- Right half of a dark housing that aligns a projector's optics and guides its cooling air. Datum: lens axis at the tilt axis; x right, y rearward, z up, mm.
- Left half meets it at x 0. Sockets (y, z), 3.5 deep: round 2.8 at (-52, -20.4); slot 2.8 x 3.8 at (-2.5, -20). 2.2 screws enter at (-88.5, 25.2), (-72, -25.2), (-42, 22.4).
- Objective, 40 across: turns ±50°, advancing 18 per turn, guided by a 4.5 screw head at y -84.
- Plates 60 wide, front y/thickness: -24.8/2, -19.8/1.6 (panel, 38 high), -15.2/1, -13/2.6; others 35 high.
- Air crosses both panel faces to a 40 square blower, eye at y -23, z -23, then 40-wide fins from y 2.
- Screw points (x, y, z): boards (29; -53, -32, -5, 20; 26); shell (40; -50, -28; -4); lamp (11, 33.8, 19.1); blower (17, -6, -23).
- Shell bore radius 48. UL 94 V-0. One yearly.

Everything optical shares one axis, so one half carries half of every seat and the plates are laid in from the side. Their grooves have 0.15 mm play per face.

The objective runs in a 40.4 mm bore. A helical slot, 4.85 mm wide, guides the 4.5 mm screw head, and its ends stop the focus.

Two pegs, 2.5 mm across and 3 mm long, enter the other half's sockets. The front one lines up the bore and slots; the rear one only prevents turning, so error in their spacing does no harm. Three 1.7 mm pilot holes take the closing screws.

Open channels lead air down both panel faces to the blower, and a sleeve leads it on into the fins. Posts, ears and a bar carry boards, shell screws and lamp, so no separate frame is needed.

Black flame-retardant ABS absorbs stray light and meets V-0. Printed open side up, the bore and slots need no support that would mark them.

The part in FreeCAD (millimetres):

```python
"""Engine right."""

import math
import FreeCAD as App
import Part
from FreeCAD import Vector

SIDES = (-1, 1)
SHELL_R = 50
SHELL_T = 2
FRONT = -111
REAR = 41
BORE_R = SHELL_R - SHELL_T
PILOT, PILOT_L, CLEAR, POST_D = 1.7, 9, 2.5, 6  # for the 2.2 tapping screws
BARREL_Y = -108
BARREL_D = 40
LENS_SEAT = 3
LENS_L = 28
FOCAL_LENGTH, BACK_FOCUS, THROW = 70, 54, 1500  # the objective is sharp at this throw in mid-turn, and at 0.9 and 5 m at the ends of its turn
LEAD_IN = 0.4
CAM_Y, CAM_LEAD, CAM_ANGLE, CAM_SLOT = -84, 18, 50, 4.85
FELT_SIZE, FELT_AT = (10, 6, 2), (-21.6, -74.5)  # squeezed by 0.4, it drags on the objective and holds the focus
TUBE_Y, ENGINE_TUBE_D = -92.5, (40.4, 45.4)
ENGINE_X, ENGINE_Y, ENGINE_Z, TUNNEL = 33, (-60, -7.5), (-24.5, 20), (56, 32.6)
PLATE_W, PLATE_H, LCD_H, LCD_T, FRESNEL_T, POLARISER_T, AIR_GAP, SLOT_PLAY = 60, 35, 38, 1.6, 2, 1, 3, 0.15
LCD_Y = round(BARREL_Y + LENS_SEAT + LENS_L + BACK_FOCUS + FOCAL_LENGTH ** 2 / (THROW - FOCAL_LENGTH) - 0.2, 1)  # 0.2 for the plates in the way
OPTICS = {"field": (LCD_Y - AIR_GAP - FRESNEL_T, FRESNEL_T), "panel": (LCD_Y, LCD_T), "polariser": (LCD_Y + LCD_T + AIR_GAP, POLARISER_T), "collimator": (-13, FRESNEL_T)}  # front face, thickness
REFLECTOR_T = 0.6
ENGINE_EARS, ENGINE_EAR_Z, EAR_T = [(s * 40, y) for s in SIDES for y in (-50, -28)], -4, 3
ENGINE_LUGS = [(-88.5, 25.2), (-72, -25.2), (-42, 22.4)]  # y, z
ENGINE_PEGS, PEG_D, PEG_L = [(-52, -20.4), (-2.5, -20)], 2.5, 3
BLOWER_S = 40
BLOWER_Y = -23
BLOWER_Z = -23
BLOWER_HOLES = [(17, 17), (-17, -17)]
PLENUM_Y, PLENUM_TOP, DUCT_Y, DUCT_TOP, DUCT_T, DUCT_PLAY = (-37, -9.5), -18.9, (-7.5, 5.5), -17, 1.5, 0.2
SINK_W = 40
SINK_T = 3
SINK_Y = (2, 37)
SINK_Z = -19
FIN_H = 19
FIN_COVER_T = 0.76
LAMP_ANGLE, LAMP_SCREW_X, LAMP_BAR_T, ARM_Z = (25.4, 38.1, 6.35), 11, 2.5, (17, 23.5)  # foot, upright, wall
FIN_TIPS_Z = SINK_Z - SINK_T - FIN_H
LED_Y, LAMP_TOP, LAMP_SCREW_Y = SINK_Y[1] - LAMP_ANGLE[2], SINK_Z + LAMP_ANGLE[1], SINK_Y[1] - LAMP_ANGLE[2] / 2
BOARD_Z = 26
BOARD_SCREW_X = 29
SUPPLY_SCREWS_Y = (-53, -32)
MAIN_SCREWS_Y = (-5, 20)


def span(half, middle=0):
    return middle - half, middle + half


def block(x, y, z):
    """A box between the given limits."""
    return Part.makeBox(abs(x[1] - x[0]), abs(y[1] - y[0]), abs(z[1] - z[0]), Vector(min(x), min(y), min(z)))


def rod(d, start, end):
    """A cylinder from point to point."""
    way = Vector(*end) - Vector(*start)
    return Part.makeCylinder(d / 2, way.Length, Vector(*start), way)


def cam_slot():
    """One of the two helical slots that turn the objective's rotation into travel."""
    r, rise = BARREL_D / 2 + 1.5, CAM_LEAD * CAM_ANGLE / 360
    path = Part.Wire(Part.makeHelix(CAM_LEAD, 2 * rise, r))
    h = CAM_SLOT / 2
    section = Part.makePolygon([Vector(r - 3, 0, -h), Vector(r + 3, 0, -h), Vector(r + 3, 0, h), Vector(r - 3, 0, h), Vector(r - 3, 0, -h)])
    slot = path.makePipeShell([section], True, True)
    for turn, z in ((0.3, 0), (2 * CAM_ANGLE - 0.3, 2 * rise)):
        c, s = math.cos(math.radians(turn)), math.sin(math.radians(turn))
        slot = slot.fuse(rod(CAM_SLOT + 0.05, ((r - 2.5) * c, (r - 2.5) * s, z), ((r + 2.5) * c, (r + 2.5) * s, z)))
    place = (App.Placement(Vector(0, CAM_Y, 0), App.Rotation(Vector(1, 0, 0), -90))
             * App.Placement(Vector(0, 0, 0), App.Rotation(Vector(0, 0, 1), -CAM_ANGLE))
             * App.Placement(Vector(0, 0, -rise), App.Rotation()))
    return slot.transformed(place.toMatrix())


def board_posts():
    return [(s * BOARD_SCREW_X, y) for s in SIDES for y in (*SUPPLY_SCREWS_Y, *MAIN_SCREWS_Y)]


def blower_screws():
    return [(x, BLOWER_Y + y) for x, y in BLOWER_HOLES]


def engine_housing():
    """Both halves as one: the objective's tube, the box with its slots, the air's way, and the posts for all that it carries."""
    w, play, tunnel = PLATE_W / 2 + SLOT_PLAY, SLOT_PLAY, span(TUNNEL[0] / 2)
    duct, duct_floor = SINK_W / 2 + DUCT_PLAY, FIN_TIPS_Z - FIN_COVER_T - DUCT_PLAY
    housing = block(span(duct + DUCT_T), DUCT_Y, (duct_floor - DUCT_T, DUCT_TOP))  # a sleeve leads from the blower into the fins
    housing = housing.common(rod(2 * BORE_R - 0.6, (0, FRONT, 0), (0, REAR, 0)))
    housing = housing.fuse(block(span(ENGINE_X), ENGINE_Y, ENGINE_Z))
    housing = housing.fuse(rod(ENGINE_TUBE_D[1], (0, TUBE_Y, 0), (0, ENGINE_Y[0], 0)))
    housing = housing.fuse(block((FELT_AT[0] - 1.6, 0), span(FELT_SIZE[1] / 2 + 1.4, FELT_AT[1]), span(FELT_SIZE[0] / 2 + 1.6)))  # the wall behind the felt
    housing = housing.fuse(block(span(3), (-80, -76), (ENGINE_TUBE_D[0] / 2, BOARD_Z)))  # rest for the supply board
    for y, z in ENGINE_LUGS:
        housing = housing.fuse(rod(POST_D, (-2.5, y, z), (8, y, z)))
    for x, y in ENGINE_EARS:
        housing = housing.fuse(block((math.copysign(ENGINE_X - 1, x), x), span(3.5, y), (ENGINE_EAR_Z, ENGINE_EAR_Z + EAR_T)))
        housing = housing.fuse(rod(7, (x, y, ENGINE_EAR_Z), (x, y, ENGINE_EAR_Z + EAR_T)))
        housing = housing.cut(rod(CLEAR, (x, y, ENGINE_EAR_Z), (x, y, ENGINE_EAR_Z + EAR_T)))
    housing = housing.fuse(block(span(BOARD_SCREW_X), (LED_Y, SINK_Y[1]), (LAMP_TOP, LAMP_TOP + LAMP_BAR_T)))  # the lamp hangs on this bar
    for s in SIDES:  # arms under the main board
        housing = housing.fuse(block(span(2, s * BOARD_SCREW_X), (ENGINE_Y[1] - 6, SINK_Y[1]), ARM_Z))
        housing = housing.cut(rod(2.9, (s * LAMP_SCREW_X, LAMP_SCREW_Y, LAMP_TOP), (s * LAMP_SCREW_X, LAMP_SCREW_Y, LAMP_TOP + LAMP_BAR_T)))
    for x, y in board_posts():
        housing = housing.fuse(rod(POST_D, (x, y, BOARD_Z - PILOT_L - 0.6), (x, y, BOARD_Z)))
        housing = housing.cut(rod(PILOT, (x, y, BOARD_Z - PILOT_L + 0.4), (x, y, BOARD_Z)))
    housing = housing.removeSplitter()
    housing = housing.cut(rod(ENGINE_TUBE_D[0], (0, TUBE_Y, 0), (0, ENGINE_Y[0], 0)))
    mouth = ENGINE_TUBE_D[0] / 2 + 0.5
    housing = housing.cut(Part.makeCone(mouth, 0, mouth, Vector(0, TUBE_Y, 0), Vector(0, 1, 0)))
    housing = housing.cut(block(tunnel, (ENGINE_Y[0] + 2, ENGINE_Y[1]), span(TUNNEL[1] / 2)))
    # the light's way out
    window = rod(ENGINE_TUBE_D[0], (0, ENGINE_Y[0], 0), (0, ENGINE_Y[0] + 2, 0))
    housing = housing.cut(window.common(block(tunnel, (ENGINE_Y[0], ENGINE_Y[0] + 2), span(TUNNEL[1] / 2))))
    for name, (y, t) in OPTICS.items():
        housing = housing.cut(block(span(w), (y - play, y + t + play + REFLECTOR_T * (name == "collimator")), span((LCD_H if name == "panel" else PLATE_H) / 2 + play)))
    housing = housing.cut(block(tunnel, (sum(OPTICS["field"]), OPTICS["polariser"][0]), (PLENUM_TOP, ENGINE_Z[1])))  # air over both faces of the panel
    housing = housing.cut(block(tunnel, PLENUM_Y, (BLOWER_Z, PLENUM_TOP)))  # and on to the blower's eye
    housing = housing.cut(block(span(duct), span(BLOWER_S / 2 + DUCT_PLAY, BLOWER_Y), (-BORE_R, BLOWER_Z)))
    housing = housing.cut(block(span(duct), (BLOWER_Y, DUCT_Y[1]), (duct_floor, BLOWER_Z)))
    housing = housing.cut(block(span(duct), (SINK_Y[0] - DUCT_PLAY, DUCT_Y[1]), (BLOWER_Z, SINK_Z + DUCT_PLAY)))
    for x, y in blower_screws():
        housing = housing.cut(rod(PILOT, (x, y, BLOWER_Z), (x, y, BLOWER_Z + 5.2)))
    housing = housing.cut(block((FELT_AT[0], 0), span(FELT_SIZE[1] / 2 + play, FELT_AT[1]), span(FELT_SIZE[0] / 2 + play)))  # the felt's pocket
    housing = housing.removeSplitter()
    for turn in (0, 180):
        housing = housing.cut(cam_slot().rotated(Vector(0, 0, 0), Vector(0, 1, 0), turn))
    return housing


def engine_half(keep, screw_hole):
    half = engine_housing().common(block(keep, (FRONT, REAR), span(SHELL_R)))
    for y, z in ENGINE_LUGS:
        half = half.cut(rod(screw_hole, (-2.5, y, z), (8, y, z)))
    return half


half = engine_half((0, SHELL_R), PILOT)
for y, z in ENGINE_PEGS:
    half = half.fuse(rod(PEG_D, (-PEG_L, y, z), (0, y, z)))
half = half.removeSplitter()
half = half.makeChamfer(LEAD_IN, [e for e in half.Edges if e.CenterOfMass.x < -PEG_L + 0.01])

result = half
Part.show(result)
```
